A mobile robot stands on castors. The two at its arm end share one beam that rocks about a central pin, so that both touch an uneven floor. When the robot parks, clamps lock the beam.

Positions are from the pin's axis at mid-beam:
- Pin 25 mm, level and square to the beam; two flanged bushes, 28 mm outside and 11.5 mm long, enter from either side. Flanges are 2 mm thick, and the cheeks beside them stand 45 mm apart.
- Castor swivels at ±218 mm. Each is held by two M6 screws from above, 38.2 mm either side of the swivel along the beam. The castor pads' top faces lie 20 mm below the axis.
- The beam passes windows 52 mm wide and 47 mm high, whose outer faces are at ±124 mm, and must rock at least ±1.5°.
- Clamps just outside the windows grip upright faces 40 mm apart.
- Ends stay within ±278 mm.
- Worst load: 1,500 N on one castor.
- Indoor workshop, coolant mist; 120 a year.

The clamps want 40 mm between upright faces, and the pads lie 20 mm under the pin's axis. A 40 mm square bar meets both, so I saw 6061-T6 bar to 540 mm and machine only holes. In the 47 mm window it has 3.5 mm above and below, which allows atan(3.5 / 124) = 1.6°.

The weakest section is at the middle, where the 28 mm bore takes most of the height. Taking the whole castor load there as bending, 1,500 × 218 = 327 N m over 7,000 mm³ gives 47 MPa, low for this alloy.

The bore goes right through and is chamfered 0.5 mm at both mouths to lead in the bushes. With their flanges the beam measures 44 mm, leaving 1 mm between the cheeks. Four 6.6 mm holes pass down through the bar for the castors' screws. Anodising protects it from coolant.

The model, in FreeCAD:

```python
"""Cross rocker. Its z is the pin's axis, and its y points up. Each castor is turned by 45 degrees, so that two of its screws pass through the bar."""

import math
import FreeCAD as App
import Part
from FreeCAD import Vector

CLEAR = {3: 3.4, 4: 4.5, 5: 5.5, 6: 6.6, 8: 9, 12: 13.5}
LEAD_IN = 0.5
SWING_PIN = 25
CASTOR_SCREWS = 54
ROCKER = (540, 40, 40)
ROCKER_REACH = 218


def hole(diameter, depth, top, down):
    return Part.makeCylinder(diameter / 2, depth, top, down)


QUARTERS = [(x, y) for x in (1, -1) for y in (1, -1)]

length, width, height = ROCKER
rocker = Part.makeBox(length, height, width, Vector(-length / 2, -height / 2, -width / 2))
rocker = rocker.cut(hole(SWING_PIN + 3, width, Vector(0, 0, width / 2), Vector(0, 0, -1)))
rocker = rocker.makeChamfer(LEAD_IN, [e for e in rocker.Edges if isinstance(e.Curve, Part.Circle)])
rocker = rocker.cut([
    hole(CLEAR[6], height, Vector(x * ROCKER_REACH + y * CASTOR_SCREWS / math.sqrt(2), height / 2, 0), Vector(0, -1, 0))
    for x, y in QUARTERS
])

result = rocker
Part.show(result)
```
